- Job: clamps the rear rubber blade of a curved squeegee that dries the floor behind a cleaning robot.
- All sizes are from the centre of the squeegee's arc; angles count from straight aft, heights from the floor.
- Blade: 4 mm rubber, outer face at radius 525 mm, 49.5 degrees to each side, from the floor to 60 mm up.
- Ahead of the blade, against its inner face at radius 521 mm, stands a 4 mm steel wall, 28 to 60 mm up and 47.5 degrees to each side. It has M4 threads at 0, ±23 and ±46 degrees, 46 mm up.
- The floor drags the blade's edge aft, toward this part, at up to 1.1 m/s.
- Always wet, with grit and detergent. Blades wear and are changed on site.
- 200 a year.

Five screws about 210 mm apart can't hold soft rubber evenly by their heads alone. A strip over the blade spreads their grip along the arc. It lies on the outer, convex side, so the end screws draw it round the curve.

I take 2 mm stainless 304, because it stays wet and comes off with every blade change, which would chip a coating. It is laser cut flat with its 4.5 mm holes, deburred and rounded along its edges, then rolled to 525 mm inside. Band, blade and wall add up to 10 mm, the length of a common M4 screw.

The strip is 20 mm high, centred on the screws. Its lower edge is 36 mm above the floor, and the blade bends back round it as it wipes. Left sharp from the laser, that edge would nick the rubber and the hands that change it, so the strip's whole outline is rounded to 0.5 mm on both faces. The rims of the holes lie under the screw heads and against clamped rubber, and need only deburring. It spans 48.5 degrees to each side: 2.5 past the last screw, and 1 short of the blade's end, so no steel corner stands beyond the rubber.

The model, in FreeCAD:

```python
"""Rear band."""

import math
import FreeCAD as App
import Part
from FreeCAD import Vector

CLEAR = 4.5
BEAM_R = (473, 521)
BEAM_ANGLE = 49.5
BLADE = 4
BAND_Z, BAND_H, BAND_T, BAND_SCREWS = 46, 20, 2, (-46, -23, 0, 23, 46)
EDGE_R = 0.5  # the blade bends round the lower edge, and hands hold the band


def polar(r, angle, z=0):
    return Vector(r * math.cos(math.radians(angle)), r * math.sin(math.radians(angle)), z)


def arc_strip(r, t, angle, z):
    """The section of rolled strip from radius r outward, angle to each side of x."""
    near, far = ([polar(radius, a, z) for a in (-angle, 0, angle)] for radius in (r, r + t))
    return Part.Face(Part.Wire([
        Part.Arc(*near).toShape(),
        Part.LineSegment(near[2], far[2]).toShape(),
        Part.Arc(*reversed(far)).toShape(),
        Part.LineSegment(far[0], near[0]).toShape(),
    ]))


r = BEAM_R[1] + BLADE
t = BAND_T
angle = BEAM_ANGLE - 1
z0 = BAND_Z - BAND_H / 2
z1 = BAND_Z + BAND_H / 2
hole = CLEAR
screws = BAND_SCREWS
screw_z = BAND_Z

rolled = arc_strip(r, t, angle, z0).extrude(Vector(0, 0, z1 - z0))
rolled = rolled.makeFillet(EDGE_R, rolled.Edges)  # before the holes, whose rims are only deburred
rolled = rolled.cut([Part.makeCylinder(hole / 2, t + 2, polar(r - 1, a, screw_z), polar(1, a)) for a in screws])

result = rolled
Part.show(result)
```
